Visitors should see a smooth white neck, not the head's drive. This cover stands still on the chest while the head pans and nods above it.

Datum: the neck's axis and the floor. It stands on a metal shelf at 1,202 mm, which has three 3.4 mm holes at 43 mm radius, 120 degrees apart, one of them straight in front, reached from below. At 1,240 mm it comes out through a 102 mm hole in the chest shell, whose front and back halves close round it afterwards. The head surrounds it with a soft foam ring of 104 mm bore, which begins at about 1,268 mm in front, 1,275 mm at the sides and 1,287 mm behind, and with the head turns by 45 degrees and nods by 15 degrees each way. Inside, a fixed bearing housing of 32 mm radius stands on the shelf; from 1,244 mm up, the head's drive sweeps a 40 mm radius. It has to hide the gap up to about 1,310 mm.

The nod axis lies crosswise at 1,310 mm, its stop screw 19 mm below; both must stay in reach of a hex key from left and right. No load but touch and the push of the foam. 200 a year; a small mould is affordable.

A plain tube with inside bosses suits a small injection mould, and ABS takes the same white paint as the other covers. The wall is 2.5 mm.

Its diameter is 100 mm where it passes the chest, 1 mm clear all round. The sides lean by 1 degree to release from the mould, so it runs from 98.7 mm at the foot to 102.5 mm at its top, 1,312 mm above the floor. That still clears the 104 mm ring, which lies below the top, by 1.0 mm behind and 1.5 mm in front while the head is upright; at full nod the ring's lower front edge moves about 13 mm toward the neck, and its foam gives way against the cover by about 11 mm. The drive keeps more than 6 mm inside.

A notch in the rim on each side, about 28 mm wide at its floor and open at the top, goes down to 1,285 mm. A key reaches the nod axis and the stop screw through it, and the head hides it while it looks ahead. With the head turned by 45 degrees and nodding fully down, the ring's lower edge rises over one notch to about 1,292 mm at the middle and 1,297 mm at the rear corner. Up to 12 mm of the notch then stands open and the drive shows, so the cover as drawn does not hide it in every pose. Once the screws are tight, each notch must be closed from outside with white self-adhesive film, 0.25 mm thick and reaching 6 mm past its edges; it passes under the ring, and peels off when a key is needed.

Three 10 mm bosses, 9.5 mm high, stand over the shelf's holes and merge with the wall. Each is cored for an M3 threaded insert, so no fastener shows.

CAD program (build123d, mm):

```python
"""Neck collar. z = 0 is the shelf's top, 1,202 mm above the floor; x runs to the robot's left, and -y to its front."""

import math
from build123d import *

COVER_WALL = 2.5  # moulded and printed covers
DRAFT, DEEP_DRAFT = 0.7, 1  # degrees: the bosses lean by the first, the neck's sides by the second
CHEST_TOP = 1240
NECK_D = 100
INSERT = {3: 4, 4: 6}  # length; the hole is 1 over the thread
FRAME_TOP = 1202
COLLAR_TOP = 1312
COLLAR_SCREW_R = 43
COLLAR_NOTCH = (28, 1285)  # width and floor: a key reaches the tilt axis and its stop through it
BOSS_D = 10
FAR = 700


def sin(a):
    return math.sin(math.radians(a))


def cos(a):
    return math.cos(math.radians(a))


def tan(a):
    return math.tan(math.radians(a))


def polar(r, a, centre=(0, 0)):
    return centre[0] + r * cos(a), centre[1] + r * sin(a)


Z = Vector(0, 0, 1)


def around(r, count=4, start=45, centre=(0, 0)):
    return [polar(r, start + k * 360 / count, centre) for k in range(count)]


def on(points, z):
    return [(x, y, z) for x, y in points]


def rods(d, starts, way, length, mode=Mode.ADD):
    add([Solid.make_cylinder(d / 2, length, Plane(p, z_dir=way)) for p in starts], mode=mode)


def bores(d, starts, way, depth):
    rods(d, starts, way, depth, Mode.SUBTRACT)


def insert_holes(d, starts, way):
    bores(d + 1, starts, way, INSERT[d] + 3)


def cone(d, start, way, length, draft=DRAFT):
    """It widens along its way; with a negative draft it narrows."""
    return Solid.make_cone(d / 2, d / 2 + length * tan(draft), length, Plane(start, z_dir=way))


def drafted(x0, x1, y0, y1, z0, z1, draft=DRAFT):
    """A block with these edges at z0, whose sides lean in toward z1."""
    lean = abs(z1 - z0) * tan(draft)
    return Solid.make_loft([Wire.make_polygon([(x0 + k, y0 + k, z), (x1 - k, y0 + k, z), (x1 - k, y1 - k, z), (x0 + k, y1 - k, z)]) for k, z in ((0, z0), (lean, z1))], True)


COLLAR_HOLES = around(COLLAR_SCREW_R, 3, 30)
COLLAR_H = COLLAR_TOP - FRAME_TOP


def collar_form(wall=0.0, foot=0.0):
    """It has the neck's diameter where it comes out of the chest."""
    return cone(NECK_D - 2 * wall - 2 * (CHEST_TOP - FRAME_TOP - foot) * tan(DEEP_DRAFT), (0, 0, foot), Z, COLLAR_H - foot, DEEP_DRAFT)


def collar_notch(grow=0.0):
    half = COLLAR_NOTCH[0] / 2 + grow
    return drafted(-FAR / 2, FAR / 2, -half - 3, half + 3, COLLAR_H + 10, COLLAR_NOTCH[1] - FRAME_TOP - grow, 5)


with BuildPart() as collar:
    add(collar_form())
    add([collar_form(COVER_WALL), collar_notch()], mode=Mode.SUBTRACT)
    add([cone(BOSS_D, p, Z, 9.5, -DRAFT) for p in on(COLLAR_HOLES, 0)])
    insert_holes(3, on(COLLAR_HOLES, 0), Z)

result = collar.part
```
